A bar that closes one 10 A pole of a contactor by touching two fixed tips at once.
- The tips lie 12.5 mm either side of the centre. The bar carries its own pair: rivets with a 2 mm shank and a head 4.5 mm across and 1.2 mm high.
- It rides in a window through a plastic post. The post is 6.5 mm thick along the bar; the window is 4.6 mm wide and 11.5 mm long in the direction of travel.
- A spring, 4.1 mm outside and 3.3 mm inside, presses on its middle with 3 N when closed and must stay centred.
- Wire stops stand 18 mm from the centre at both ends; the bay is 10.9 mm wide.
- The bar must be fitted and removed without opening the post, yet not slide out in use.
- Current density under 3.5 A/mm², near arcs.
- 900,000 a year.

The bar has to pass through a closed window and then stay there, and its outline does both. It is 6.5 mm wide, too wide for the 4.6 mm window when flat. Turned 70° on edge, with its tips riveted in, it needs only 4.0 mm. Twisted flat, its 4.3 mm waist lies in the window and the shoulders stand 0.25 mm off each face of the post.

Copper, 1.2 mm thick, gives 5.2 mm² at the waist: 1.9 A/mm² at 10 A. The 3 N spring bends it with 1.5 N x 12.5 mm, about 18 MPa at the waist, so it stays straight.

A pip embossed in the middle, 0.6 mm high and 2.6 mm across its base, centres the spring. Two 2.1 mm holes take the tips. At 31 mm long, the bar covers the tip heads and keeps 2.5 mm from the wire stops. One blanking die makes it.

The part in build123d (millimetres):

```python
"""Main bridge."""

from build123d import *

PLAY = 0.25  # between each shoulder and the face of the post
STRIP_T = 1.2
TIP_Y = 12.5
TIP_HOLE = 2.1
BRIDGE_R = 1.5
MAIN_PIP = (1.4, 0.6)
MAIN_L = 31
MAIN_W = 6.5
MAIN_WAIST = 4.3
MAIN_T = STRIP_T
POST_H = 6.5
ENDS = (Rot(0, 0, 0), Rot(0, 0, 180))  # line side above, load side below
UP = (Align.CENTER, Align.CENTER, Align.MIN)
CUT = Mode.SUBTRACT


def opposed(x, y=0, z=0):
    """A place and its twin half a turn round the Z axis, through the bar's centre."""
    return [end * Pos(x, y, z) for end in ENDS]


def symmetric(half):
    """Corners (u, v, radius) of an outline, from those of its right half."""
    return half + [(-u, v, r) for u, v, r in reversed(half)]


def bridge_side(length, width, waist, post):
    """The right edge of a bridge, whose waist lies between the cheeks of a carrier post."""
    half = [(waist / 2, post / 2 + PLAY, 0.2), (width / 2, post / 2 + PLAY, 0.2), (width / 2, length / 2, BRIDGE_R)]
    return [(u, -v, r) for u, v, r in reversed(half)] + half


def outline(corners):
    with BuildSketch() as face:
        Polygon(*[c[:2] for c in corners], align=None)
        for u, v, radius in corners:
            if radius:
                fillet(face.vertices().sort_by_distance((u, v, 0))[0], radius)
    return face.sketch


def pip(size, thickness):
    """An embossed spring seat."""
    top, high = size
    for z, mode in ((thickness, Mode.ADD), (0, CUT)):
        with Locations((0, 0, z)):
            Cone(top / 2 + high, top / 2, high, align=UP, mode=mode)


MAIN_BRIDGE = symmetric(bridge_side(MAIN_L, MAIN_W, MAIN_WAIST, POST_H))


def make_flat(corners, thickness, eye=None):
    with BuildPart() as flat:
        with BuildSketch():
            add(outline(corners))
            if eye:
                add(outline(eye), mode=CUT)
        extrude(amount=thickness)
    return flat.part


with BuildPart() as bridge:
    add(make_flat(MAIN_BRIDGE, MAIN_T))
    with Locations(*opposed(0, TIP_Y)):
        Hole(TIP_HOLE / 2)
    pip(MAIN_PIP, MAIN_T)

result = bridge.part
```
